Design the left side skin of an outdoor patrol robot, 50 a year, for -10 to 40 °C; sizes are in mm from the robot's centre plane, from its middle axle (y, rearward) and from the ground (z). Nose, deck and rear door meet its rim 228 out, along y/z -563/233, -568/480, -564/690, -199/763, 60/779, 280/786, 648/786, 680/650, 650/605 and 650/233, with the eight corners between its ends rounded to radii of 1500, 80, 900, 3000, 1500, 24, 40 and 40 in turn, while a flat side panel lies on its outer face at 269 and shares its M5 screws into seven steel frame tabs, whose faces are 266 out, at -474/281, -205/281, 205/281, 570/281, -205/608, 205/682 and 570/682. Three legs, 100 wide up to z 440 and 72 wide at 484, pass through at y -410, 0 and 410, a 25.4 square bar passes at -512/645, and a lamp of 190 x 36 with one lead sits on the front shoulder.

A skin 1.2 m long, wanted fifty times a year, points to vacuum forming: one plug and 3 mm ASA, which stands sun and rain. Between rim and flat the shell is only 41 mm deep, and its facets lean in by 30 mm or more over that depth, so it leaves the plug freely. The flat's edge is rounded to 6 mm.

Three large openings, open at the bottom, let the legs through and give access behind the panel. They are routed, as is a 29.4 mm square hole for the bar. The lamp's lead has an 8 mm hole.

ASA grows more than the steel frame: 1,044 mm x 78 millionths x 30 K = 2.4 mm from the first screw to the last. So only the front screw clamps. The other six holes are slots 15 mm long for 8 mm collars, with 3.5 mm of slide each way. The rear lower slot is just 8.2 mm high and sets the shell's height.

The part in CadQuery (millimetres):

```python
"""Left shell."""

import math
import cadquery as cq

TUBE = 25.4
CLEAR = {3: 3.4, 4: 4.5, 5: 5.5, 6: 6.6, 8: 9}
AXLE_PITCH = 410
SILL_Z, RAIL_TOP = 206, 632
SILL_TOP = SILL_Z + TUBE
LOW_CROSS = (-474, -205, 205, 570)
HIGH_CROSS = (-205, 205, 570)
TAB_REACH = 37
CAMERA_BAR_Y = -512
SKIN = 3
SKIRT_Z = 233
RIM_X = 228
FLAT_X = 269
FORM_R = 6
DECK_Z, DOOR_Y = 786, 650
RIM_LINE = [(-563, SKIRT_Z), (-568, 480, 1500), (-564, 690, 80), (-199, 763, 900), (60, 779, 3000), (280, DECK_Z, 1500),
            (648, DECK_Z, 24), (680, 650, 40), (DOOR_Y, 605, 40), (DOOR_Y, SKIRT_Z)]
FLAT_LINE = [(-517, SKIRT_Z), (-493, 480, 900), (-460, 620, 85), (-200, 672, 900), (60, 713, 2000), (339, 737, 3000),
             (612, 747, 20), (640, 647, 40), (610, 608, 40), (604, SKIRT_Z)]
BONNET_RISE, FACET_ANGLE = 0.2, 56
LAMP_AT = (240, -332)
LEG_NOTCH = 54
PANEL_SCREWS = [(y, SILL_TOP + TUBE / 2 + TAB_REACH) for y in LOW_CROSS] + [
    (y, RAIL_TOP + TUBE / 2 + math.copysign(TAB_REACH, y)) for y in HIGH_CROSS]
PANEL_COLLAR, PANEL_SLOT = (8, 22, 2 * SKIN + 0.2), (15, 12)  # the collar's shank, flange and length
THROUGH = 300  # from the middle of the robot out past the shell


def outline(corners, x=0):
    """A closed wire in YZ at x through corners (y, z) or (y, z, radius)."""
    points = [cq.Vector(c[0], c[1]) for c in corners]
    sketch = cq.Workplane("YZ", origin=(x, 0, 0))
    for k, (corner, p) in enumerate(zip(corners, points)):
        r = corner[2] if len(corner) > 2 else 0
        a = (points[k - 1] - p).normalized()
        b = (points[(k + 1) % len(points)] - p).normalized()
        half = a.getAngle(b) / 2
        run = r / math.tan(half) if r else 0
        start = p + a * run
        sketch = sketch.lineTo(start.x, start.y) if k else sketch.moveTo(start.x, start.y)
        if r:
            middle = p + (a + b).normalized() * (r / math.sin(half) - r)
            end = p + b * run
            sketch = sketch.threePointArc((middle.x, middle.y), (end.x, end.y))
    return sketch.close()


def turns_right(a, b, c):
    return (b[0] - a[0]) * (c[1] - b[1]) < (b[1] - a[1]) * (c[0] - b[0])


def shifted(line, d):
    """An open line of corners, moved d to its right."""
    sides = [cq.Vector(b[1] - a[1], a[0] - b[0]).normalized() for a, b in zip(line, line[1:])]
    moved = []
    for k, corner in enumerate(line):
        m, n = sides[max(k - 1, 0)], sides[min(k, len(sides) - 1)]
        p = cq.Vector(corner[0], corner[1]) + (m + n) * (d / (1 + m.dot(n)))
        if 0 < k < len(sides):
            moved.append((p.x, p.y, corner[2] - d * (1 if turns_right(*line[k - 1:k + 2]) else -1)))
        else:
            moved.append((p.x, p.y))
    return moved


def carried_on(line, run):
    """The line with its ends run on straight."""
    def past(a, b):
        p = cq.Vector(*a[:2])
        p = p + (p - cq.Vector(*b[:2])).normalized() * run
        return (p.x, p.y)
    return [past(line[0], line[1]), *line[1:-1], past(line[-1], line[-2])]


def shell_body(wall=0, past=0):
    """The left side shell as one solid; with a wall, the room inside it, which runs past its open edges."""
    back, inset = wall * math.sin(math.radians(FACET_ANGLE)), wall * math.cos(math.radians(FACET_ANGLE))
    sections = [outline(shifted(carried_on(line, past + run), inset), x - back).val()
                for x, line, run in ((RIM_X, RIM_LINE, 40), (FLAT_X, FLAT_LINE, 30))]
    body = cq.Workplane(obj=cq.Solid.makeLoft(sections, True))
    if wall:
        body = body.cut(cq.Workplane("YZ", origin=(FLAT_X - wall, 0, 0)).rect(3000, 3000).extrude(20))
    return body.faces(">X").edges("not <Z").fillet(FORM_R - wall)


def rounded_window(w, h, r, at):
    return cq.Workplane("YZ").center(*at).rect(w, h).extrude(THROUGH).edges("|X").fillet(r)


def shell_windows():
    """Three service openings, open at the bottom, and the way for the camera bar."""
    low, first = SKIRT_Z - 20, -AXLE_PITCH - LEG_NOTCH
    openings = [[(first, low), (first, 470, 30), (-420, 590, 40), (-225, 628, 15), (-225, low)],
                [(-185, low), (-185, 636, 15), (60, 676, 300), (185, 686, 15), (185, low)],
                [(225, low), (225, 690, 15), (550, 708, 15), (550, low)]]
    return [outline(corners).extrude(THROUGH) for corners in openings] + [
        rounded_window(TUBE + 4, TUBE + 4, 4, (CAMERA_BAR_Y, RAIL_TOP + TUBE / 2))]


def panel_slots():
    """The front screw clamps shell and panel; on the other six they slide under collars, 3.5 each way along the robot: 2.4 for 30 K and 1 for the frame's scatter.
    The rear lower slot is narrow, and sets their height."""
    long, high = PANEL_SLOT
    heights = {at: PANEL_COLLAR[0] + 0.2 if at == PANEL_SCREWS[len(LOW_CROSS) - 1] else high for at in PANEL_SCREWS[1:]}
    return [rounded_window(long, h, PANEL_COLLAR[0] / 2, at) for at, h in heights.items()]


def lamp_face():
    """The flat stretch of the shoulder that carries the marker lamp."""
    a, b = cq.Vector(RIM_X, *RIM_LINE[2][:2]), cq.Vector(FLAT_X, *FLAT_LINE[2][:2])
    along = cq.Vector(0, 1, BONNET_RISE)
    p = a + (b - a) * ((LAMP_AT[0] - RIM_X) / (FLAT_X - RIM_X))
    return cq.Plane(origin=p + along * (LAMP_AT[1] - p.y), xDir=along, normal=(b - a).cross(along))


def make_left_shell():
    shell = shell_body().cut(shell_body(SKIN, 10))
    shell = shell.cut(cq.Workplane("XY", origin=(0, 0, SKIRT_Z)).rect(3000, 3000).extrude(-200))
    for window in shell_windows() + panel_slots():
        shell = shell.cut(window)
    screw = cq.Workplane("YZ").center(*PANEL_SCREWS[0]).circle(CLEAR[5] / 2).extrude(THROUGH)
    lamp = cq.Workplane(lamp_face()).workplane(offset=1).circle(8 / 2).extrude(-(SKIN + 2))
    return shell.cut(screw).cut(lamp)


result = make_left_shell()
```
